This piece bridges the 27 mm between a flexible wrist bellows and the controller housing on a prosthesis wearer's forearm, and leads the wiring through. Measured from the bellows' end along a common centre line, it receives there a clamp tube 30 × 5.4 mm that enters 4 mm, with a silicone bead 1 mm high and 1.2 mm long round it; at 27 mm it meets a housing wall 1.3 mm thick, split along the centre line into two halves, with an opening 32.3 × 6.9 mm. Twelve wires pass with plugs up to 5 × 3.2 mm and are gripped near the housing by a rubber piece 22.9 × 3.5 × 2 mm; wrist movement pulls at it lightly, it meets sweat and splashes, and 200 a year are wanted.

The housing comes in two halves, so the joint needs no screws: the halves can close round a neck. The neck is 32 × 6.6 mm, 0.15 mm clear of the opening all round, with room for sealant. Behind the wall a collar stands 0.8 mm proud and 1.3 mm thick, and can't be pulled through.

The body is 36.5 × 9.6 mm and 27 mm long. It is hollowed to 1.5 mm walls along most of its length to save weight. At the bellows' end a 4 mm seat takes the clamp's tube against a 0.85 mm step, and a rebate holds the bead.

Toward the housing the passage narrows to 23 × 3.6 mm. The plugs still pass one by one, and the rubber piece can be bonded in there. A fine groove runs round the outside, 2.5 mm from the mouth.

With a hollow wider than both its ends, the part can't be moulded in one piece. It is printed in PA12 and painted.

The model, in FreeCAD:

```python
"""Band nose. Its centre line runs along y at x = 0, z = 80, from the bellows' end at y = 51 to the housing's wall at y = 78."""

import FreeCAD as App
import Part
from FreeCAD import Vector

PRINT_PLAY, PRINT_FIT = 0.2, 0.3  # in sintered nylon: at each side of a slide, and across a hole or slot
BRIDGE_Z, NOSE_W, NOSE_H, NOSE_R = 80, 36.5, 9.6, 3.5
BELLOWS_TO = 51
SEAM_AT, SEAM_W, SEAM_DEEP = 2.5, 0.5, 0.3  # the line round the nose, from its mouth
NECK = (32, 6.6, 2.8)
HARNESS_WAY = (23, 3.6, 1.5)
CLAMP_TUBE = (30, 5.4, 2.6)
COLLAR = 0.8
CLAMP_L = 4
CLAMP_STOP = 0.7
BEAD = 1
BEAD_L = 1.2
CASE_FROM = 78
CASE_TO = 145
CASE_WALL = 1.3


def duct(wide, high, radius, y0, y1):
    corner = Vector(-wide / 2, min(y0, y1), BRIDGE_Z - high / 2)
    box = Part.makeBox(wide, abs(y1 - y0), high, corner)
    along_y = [e for e in box.Edges if abs(e.CenterOfMass.y - (y0 + y1) / 2) < 1e-4]
    return box.makeFillet(radius, along_y)


def grown(section, by):
    wide, high, radius = section
    return wide + 2 * by, high + 2 * by, radius + by


def clamp_seat(y, into):
    """The nose's mouth: a rebate for the bellows' bead, and the seat that the clamp bottoms in."""
    rebate = duct(*grown(CLAMP_TUBE, BEAD + PRINT_FIT / 2), y, y + into * (BEAD_L + PRINT_PLAY))
    seat = duct(*grown(CLAMP_TUBE, PRINT_FIT / 2), y, y + into * CLAMP_L)
    return rebate.fuse(seat)


inner, seam = CASE_FROM + CASE_WALL + PRINT_FIT, BELLOWS_TO + SEAM_AT
nose = duct(NOSE_W, NOSE_H, NOSE_R, BELLOWS_TO, CASE_FROM)
nose = nose.cut(duct(NOSE_W + 1, NOSE_H + 1, NOSE_R, seam, seam + SEAM_W))
nose = nose.fuse(duct(*grown((NOSE_W, NOSE_H, NOSE_R), -SEAM_DEEP), seam, seam + SEAM_W))
# Neck and collar, shut in between the housing's base and lid
nose = nose.fuse(duct(*NECK, CASE_FROM, inner))
nose = nose.fuse(duct(*grown(NECK, COLLAR), inner, inner + CASE_WALL)).removeSplitter()
nose = nose.cut(duct(*HARNESS_WAY, BELLOWS_TO, CASE_TO))
nose = nose.cut(duct(*grown(CLAMP_TUBE, -CLAMP_STOP), BELLOWS_TO, CASE_FROM - 2))
nose = nose.cut(duct(NOSE_W - 3, NOSE_H - 3, NOSE_R - 1.5, BELLOWS_TO + CLAMP_L + 1, CASE_FROM - 2))
nose = nose.cut(clamp_seat(BELLOWS_TO, 1))

result = nose.removeSplitter()
Part.show(result)
```
